A long roller brush runs between two end plates, each screwed to the end of a slotted beam 40 mm wide. On its own the plate would rock, so it needs a brace at the inside corner. Four per machine, 800 a year.

From the corner where the beam's top meets its end face: the top has two slots for M5 nuts, 20 mm apart. The plate stands flat on the end face and has two M5 clearance holes 20 mm apart, 45 mm above the beam's top, and two more into the beam 10 mm below it. The roller's axis is 105 mm up, and turning the machine can push it sideways with 80 N. The bristles start 45 mm in from the end face, and the brush core leaves 80 mm of height. The plate has to come off from outside with the brush still in place. It gets wet.

Stock aluminium angle already has the right shape, so this is a 40 mm length of 40 × 60 × 6 angle, sawn, drilled and tapped. It covers the beam's full width, and the 40 mm foot ends 5 mm before the bristles.

The sideways push acts 115 mm above the plate's lower screws, and the bracket's screws are 55 mm above them. So 80 N becomes 167 N on the upright leg. Over the 39 mm from the foot's top to the screws, that gives 27 MPa in a 40 × 6 section.

Two 5.5 mm holes in the foot, 29 mm from the corner, take screws into the slots, which let the bracket slide up to the plate before it is tightened. The upright leg is tapped M5 instead of drilled: no loose nut can drop behind the brush when a fitter takes the plate off.

The part in build123d (millimetres):

```python
"""Corner bracket.

The origin is the corner where the beam's top meets its end face, midway across the beam.
X runs inward along the beam, Y is up and Z is across. BEAM_Y, BEAM_Z, BEAM_TOP, BRACKET_Y and
BRACKET_Z are places on the whole head instead: from the middle of the roller's axis, Y along it and Z up.
"""

from build123d import *

CLEAR = {3: 3.4, 4: 4.5, 5: 5.5, 6: 6.6, 8: 8.5, 10: 10.5}
BAR_W = 20
BAR_H = 40
SLOTS = (-BAR_H / 4, BAR_H / 4)  # the two slots of a wide face, and the two core holes
BEAM_Y, BEAM_Z = 595, -115
BEAM_TOP = BEAM_Z + BAR_W / 2
BRACKET, BRACKET_Z, BRACKET_Y = (40, 60, 6), -60, 566
X = Vector(1, 0, 0)
Y = Vector(0, 1, 0)
DOWN = (Align.CENTER, Align.CENTER, Align.MAX)


def facing(x, y, z, way, turn=0):
    """A place whose own Z points along way."""
    return Location(Plane((x, y, z), x_dir=Y if abs(way.X) > 0.5 else X, z_dir=way)) * Rot(0, 0, turn)


def sunk(d, depth):
    Cylinder(d / 2, depth, align=DOWN, mode=Mode.SUBTRACT)


foot, leg, t = BRACKET
with BuildPart() as bracket:
    with BuildSketch():
        Polygon((0, 0), (foot, 0), (foot, t), (t, t), (t, leg), (0, leg), align=None)
    extrude(amount=BAR_H / 2, both=True)
    with Locations(*[facing(BEAM_Y - BRACKET_Y, t, z, Y) for z in SLOTS]):
        sunk(CLEAR[5], t)
    with Locations(*[facing(t, BRACKET_Z - BEAM_TOP, z, X) for z in SLOTS]):
        sunk(5, t)

result = bracket.part
```
